A post holds a small solar panel above a toy car. It stands in a 4 mm plywood deck and carries a 3 mm plywood disc; the deck's top and the disc's underside are 61 mm apart. Each has a 4.8 mm through hole, countersunk at 90° to 5.4 mm on the face toward the post. Nothing may stand above the disc's upper face, but there is free space below the deck. The panel is pressed down with 20 N, and a side push of 0.6 N tips the car. Children fit the post by hand without glue, and it must stay tight when heated rooms dry the wood. Quantity: 50,000 a year.

Without glue, the post has to grip by spring and stop at a definite height. I start from 5.5 mm maple dowel, just larger than the 5.4 mm countersinks, and turn a 4.9 mm tenon on each end. That is 0.1 mm over the holes.

A slit 1 mm wide and 4.5 mm deep lets each tenon close as it enters and press outward as the wood shrinks. Conical shoulders seat in the countersinks and take the 20 N.

The foot tenon is 4.5 mm long and passes through the deck. Only its lower part grips; a 4.75 mm neck above it guides the post in the upper half of the hole. The top tenon is 2.9 mm long, so it ends 0.1 mm inside the disc. Total length is 61 + 4.5 + 2.9 = 68.4 mm.

Both ends are turned in a collet and then slit in one set-up, which keeps the slits in line.

CAD program (build123d, mm):

```python
"""Mast: the post, foot down. z = 0 is the foot tenon's tip, 4.5 below the deck's top."""

from build123d import *

LEAD_IN = 0.3  # chamfer of bores and shaft ends
MAST_D, MAST_L = 5.5, 68.4
MAST_HOLE, TENON_D, TENON_GRIP = 4.8, 4.9, 2.3
FOOT_TENON_L, TOP_TENON_L = 4.5, 2.9  # the top ends inside the disc, so nothing stands above its upper face
NECK_D, NECK_RAMP = 4.75, 0.3  # the foot's guide in the deck's upper half
SLIT_W, SLIT_DEPTH = 1, 4.5


def tenon(length):
    """(radius, distance from the tip) along one end of the mast: lead-in, grip, a neck if there is room, and the shoulder."""
    seat, grip_end = MAST_HOLE / 2 + LEAD_IN, LEAD_IN + TENON_GRIP
    corners = [(TENON_D / 2 - LEAD_IN, 0), (TENON_D / 2, LEAD_IN)]
    if length > grip_end + NECK_RAMP + 2 * LEAD_IN:
        corners += [(TENON_D / 2, grip_end), (NECK_D / 2, grip_end + NECK_RAMP)]
    return corners + [(radius, length + radius - seat) for radius in (corners[-1][0], MAST_D / 2)]


with BuildPart() as mast:
    with BuildSketch(Plane.XZ):
        Polygon((0, 0), *tenon(FOOT_TENON_L), *[(radius, MAST_L - z) for radius, z in tenon(TOP_TENON_L)[::-1]], (0, MAST_L), align=None)
    revolve(axis=Axis.Z)
    with Locations((0, 0, 0), (0, 0, MAST_L)):
        Box(2 * MAST_D, SLIT_W, 2 * SLIT_DEPTH, mode=Mode.SUBTRACT)

result = mast.part
```
